An 8 mm inductive switch looks up into a gripper's greased jaw guide, and this part has to hold the switch there and keep the guide sealed, even when no switch is fitted. With heights from the mounting face, it goes up a channel 11.6 mm wide, which tapers from height 22 to an 11.1 mm hole, has a shoulder at 25.2 and opens 9.5 mm wide into the guide at 26.7; a steel cam passes at 27.2, and the switch must come within 1 mm of it. From the side, a clamp 9.6 mm high, centred at height 17, reaches to 1 mm behind the hole's axis and presses on the switch; dust and grease are present, and 1,800 are made each year.

The wall in front of the switch must not be metal, so the plug is acetal, turned from rod, drilled from its foot and milled for the clamp. The drill stops short and a flat-ended cutter finishes the bore, because a drill's point, about 2.4 mm long, would pierce the plug's end. Its closed end is 0.5 mm thick and reaches height 26.9. The switch stops on it at 26.4, which is 0.8 mm from the cam.

The body is 11 mm across and stops on the shoulder. Its O-ring, 1 mm thick in a 9.5 mm groove, is 11.5 mm across when free. It passes the channel loose, and the 11.1 mm hole then squeezes it by 20%.

A window 9.8 mm high admits the 9.6 mm clamp, which also keeps the plug from dropping out. Behind the window the plug is 11.5 mm across, so the clamp's push goes into the channel wall and does not bend the plug.

The model, in build123d:

```python
"""Sensor plug. A tube with a closed nose and a window for the bracket: z from the mounting face, x outward."""

from build123d import *

LEAD_IN = 0.3
HEAD_Z = 22
SENSOR_R, SWITCH_D = 30, 8
PLUG_D, PLUG_Z, PLUG_PLAY = 11, 2, 0.1
PLUG_NOSE_D, PLUG_STOP_Z, PLUG_TOP_Z, PLUG_END_T = 9.4, 25.2, 26.9, 0.5
PLUG_GROOVE_D = 9.5
PLUG_GROOVE_Z = 23
PLUG_GROOVE_W = 1.3
CHANNEL_D = 11.6
PLUG_BACK_D, PLUG_BACK_Z = CHANNEL_D - PLUG_PLAY, (12.5, 21.5)  # behind the bracket the plug bears on the channel
BRACKET_SEAT_R = 29
BRACKET_Z = 12
BRACKET_H = 9.6
BRACKET_SCREW_Z = (BRACKET_Z + HEAD_Z) / 2


def turned(points):
    """A solid of revolution about Z from (radius, z) corners."""
    with BuildPart() as solid:
        with BuildSketch(Plane.XZ):
            with BuildLine():
                Polyline(*points, close=True)
            make_face()
        revolve(axis=Axis.Z)
    return solid.part


def groove(outside_d, root_d, z, width):
    """Corners (radius, z) of a seal's groove, upward."""
    return [(outside_d / 2, z), (root_d / 2, z), (root_d / 2, z + width), (outside_d / 2, z + width)]


outside, nose, bore = PLUG_D / 2, PLUG_NOSE_D / 2, (SWITCH_D + PLUG_PLAY) / 2
back, (low, high) = PLUG_BACK_D / 2, PLUG_BACK_Z
with BuildPart() as plug:
    add(turned([(0, PLUG_TOP_Z - PLUG_END_T), (bore, PLUG_TOP_Z - PLUG_END_T), (bore, PLUG_Z + LEAD_IN),
                (bore + LEAD_IN, PLUG_Z), (outside - LEAD_IN, PLUG_Z), (outside, PLUG_Z + LEAD_IN),
                (outside, low), (back, low + back - outside), (back, high - back + outside), (outside, high),
                *groove(PLUG_D, PLUG_GROOVE_D, PLUG_GROOVE_Z, PLUG_GROOVE_W),
                (outside, PLUG_STOP_Z - LEAD_IN), (outside - LEAD_IN, PLUG_STOP_Z), (nose, PLUG_STOP_Z),
                (nose, PLUG_TOP_Z - LEAD_IN), (nose - LEAD_IN, PLUG_TOP_Z), (0, PLUG_TOP_Z)]))
    with Locations((BRACKET_SEAT_R - SENSOR_R, 0, BRACKET_SCREW_Z)):
        Box(PLUG_D, CHANNEL_D, BRACKET_H + 2 * PLUG_PLAY, align=(Align.MIN, Align.CENTER, Align.CENTER), mode=Mode.SUBTRACT)

result = plug.part
```
